Where a robot's cable harness comes up through its turning base, something must hold it still and close the side of the box in which it branches. The harness rises along the z axis; z = 0 is a milled pad on the turret.

- Pad: two M6 threads at x = ±14, y = -58.
- Harness clamp: centred at z = 59, with two M6 screws along y at x = ±22. Its seat lies at y = -30.
- Box: open toward -y, rim in the plane y = -30. It spans x = -122 to 26 and z = 32 to 132, with a step in its lower edge. M4 threads at (x, z) = (-102, 138), (-46, 138), (32, 100), (-54, 54), (-102, 26).
- A cast tower stands beside it, from x = 39 at the pad and from x = 42 above z = 45.
- The base turns ±170° and twists the harness below the clamp.
- IP54. Yearly need: 3,000.

One sheet can do both jobs if its upright leg lies in the plane of the box's rim: it is then the lid and the clamp's seat at once. I take 5 mm S235, laser-cut with a single bend.

The foot is 48 mm wide and turns away from the box, toward -y, so both M6 screws can be reached from above with the box closed. The inside bend radius equals the thickness, 5 mm. The screws sit 18 mm from the start of the bend, which leaves room for their heads.

The leg covers the box's rim and reaches out past it where the five M4 holes lie. On the right it ends at x = 40, 2 mm short of the tower. The clamp's two 6.6 mm holes lie almost straight above the foot, so the harness's pull goes down the leg and not through the lid's wide part. The seam to the box takes sealing compound, and the bracket is painted.

The model, in build123d:

```python
"""Harness bracket. Heights here are 240 more than in the brief: the pad lies at z = 240."""

import math
from collections import namedtuple
from build123d import *

Holes = namedtuple("Holes", "name way level points d depth kind", defaults=("through",))  # kind: through, tapped, tapped through, spotface, reamed, bored, blind


def circle_of(d, count, start=0, at=(0, 0), step=None):
    turns = [math.radians(start + k * (step or 360 / count)) for k in range(count)]
    return [(at[0] + d / 2 * math.cos(t), at[1] + d / 2 * math.sin(t)) for t in turns]


def grid_of(us, vs):
    return [(u, v) for u in us for v in vs]


CLEAR = {3: 3.4, 4: 4.5, 5: 5.5, 6: 6.6, 8: 9, 10: 11, 16: 18}
CLAMP_H = 40
CLAMP_SPAN = 44
J1_PAD_Z = 240
RISER_HOLES = Holes("harness bracket threads", "+Z", J1_PAD_Z, grid_of((-14, 14), (-58,)), 6, 13, "tapped")
RISER_T = 5
RISER_Z = 299
RISER_OFF = 10
RISER_Y = -CLAMP_H / 2 - RISER_OFF - RISER_T
HARNESS_BACK = -122
HARNESS_FRONT = 26
HARNESS_LOW = 272
HARNESS_TOP = 372
HARNESS_SEAM = RISER_Y + RISER_T
HARNESS_EAR = 8
HARNESS_BOX_HOLES = Holes("lid threads", "-Y", HARNESS_SEAM, [(-102, HARNESS_TOP + 6), (-46, HARNESS_TOP + 6), (HARNESS_FRONT + 6, 340), (-54, 294), (-102, HARNESS_LOW - 6)], 4, HARNESS_EAR, "tapped through")
WAYS = {"+X": Vector(1, 0, 0), "-X": Vector(-1, 0, 0), "+Y": Vector(0, 1, 0), "-Y": Vector(0, -1, 0), "+Z": Vector(0, 0, 1), "-Z": Vector(0, 0, -1)}
CUT = Mode.SUBTRACT


def across(axis, level):
    return Plane({"X": Plane.YZ, "Y": Plane.XZ, "Z": Plane.XY}[axis[-1]].location).offset(-level if axis[-1] == "Y" else level)


def circles(corners):
    """The circles that round the corners (u, v, radius) of an anticlockwise polygon; a hollow corner's radius is negative."""
    out = []
    for a, b, c in zip([corners[-1], *corners], corners, [*corners[1:], corners[0]]):
        come, go = (Vector(*b[:2]) - Vector(*a[:2])).normalized(), (Vector(*c[:2]) - Vector(*b[:2])).normalized()
        r = math.copysign(b[2] if len(b) > 2 else 0, come.cross(go).Z)
        middle = Vector(*b[:2]) + Vector(-come.Y - go.Y, come.X + go.X) * (r / (1 + come.dot(go)))
        out.append((middle.X, middle.Y, r))
    return out


def tangents(wheels):
    """The straight runs of a string laid anticlockwise round circles (u, v, radius): start, end and heading of each."""
    runs = []
    for (u, v, r), (p, q, s) in zip(wheels, [*wheels[1:], wheels[0]]):
        t = math.atan2(q - v, p - u) - math.asin((s - r) / math.hypot(p - u, q - v))
        runs.append((Vector(u + r * math.sin(t), v - r * math.cos(t)), Vector(p + s * math.sin(t), q - s * math.cos(t)), Vector(math.cos(t), math.sin(t))))
    return runs


def wrap(wheels):
    """The face inside that string."""
    runs, edges = tangents(wheels), []
    for (a, b, heading), (c, *_) in zip(runs, [*runs[1:], runs[0]]):
        edges += [Edge.make_line(a, b)] + ([Edge.make_tangent_arc(b, heading, c)] if (c - b).length > 1e-6 else [])
    return Face(Wire(edges))


def shape(corners):
    return wrap(circles(corners))


def prism(axis, face, start, end, mode=Mode.ADD):
    extrude(across(axis, start) * face, amount=end - start, dir=WAYS["+" + axis[-1]], mode=mode)


def rods(axis, points, d, start, end, mode=Mode.ADD):
    with BuildSketch() as discs:
        with Locations(*points):
            Circle(d / 2)
    prism(axis, discs.sketch, start, end, mode)


Flat = namedtuple("Flat", "thickness outline holes windows", defaults=((), ()))


def plate(flat, axis="Z", level=0):
    prism(axis, shape(flat.outline), level, level + flat.thickness)
    for d, points in flat.holes:
        rods(axis, points, d, level, level + flat.thickness, CUT)
    for window in flat.windows:
        prism(axis, shape(window), level, level + flat.thickness, CUT)


def bend_r(thickness):
    return thickness if thickness < 6 else 1.25 * thickness


def bend(axis, centre, thickness, angles, start, end, leg=0):
    """A bend about a centre, and the straight leg that follows it."""
    with BuildSketch() as side:
        with BuildLine():
            arc = CenterArc(centre, bend_r(thickness) + thickness / 2, angles[0], angles[1] - angles[0])
            if leg:
                Line(arc @ 1, arc @ 1 + (arc % 1) * leg)
        trace(line_width=thickness)
    prism(axis, side.sketch, start, end)


RISER_BOLTS = circle_of(CLAMP_SPAN, 2, 0, (0, RISER_Z))
RISER_FOOT = Flat(RISER_T, [(-24, -68, 4), (24, -68, 4), (24, RISER_Y - RISER_T), (-24, RISER_Y - RISER_T)], [(CLEAR[6], RISER_HOLES.points)])
RISER_LEG = Flat(RISER_T, [(24, J1_PAD_Z + 2 * RISER_T, 0), (24, RISER_Z - 30, 10), (40, RISER_Z - 12, 10), (40, 346, 8), (HARNESS_FRONT - 1, HARNESS_TOP + 1, 8), (-28, HARNESS_TOP + 1, 8), (-41, HARNESS_TOP + 14, 6),
                            (-110, HARNESS_TOP + 14, 6), (HARNESS_BACK - 1, HARNESS_TOP, 8), (HARNESS_BACK - 1, HARNESS_LOW, 8), (-110, HARNESS_LOW - 13, 6), (-92, HARNESS_LOW - 13, 6), (-60, HARNESS_LOW, 10),
                            (-24, HARNESS_LOW, 8), (-24, J1_PAD_Z + 2 * RISER_T, 0)], [(CLEAR[6], RISER_BOLTS), (CLEAR[4], HARNESS_BOX_HOLES.points)])

with BuildPart() as bracket:
    plate(RISER_FOOT, "Z", J1_PAD_Z)
    bend("X", (RISER_Y - RISER_T, J1_PAD_Z + 2 * RISER_T), RISER_T, (-90, 0), -24, 24)
    plate(RISER_LEG, "Y", RISER_Y)

result = bracket.part
```
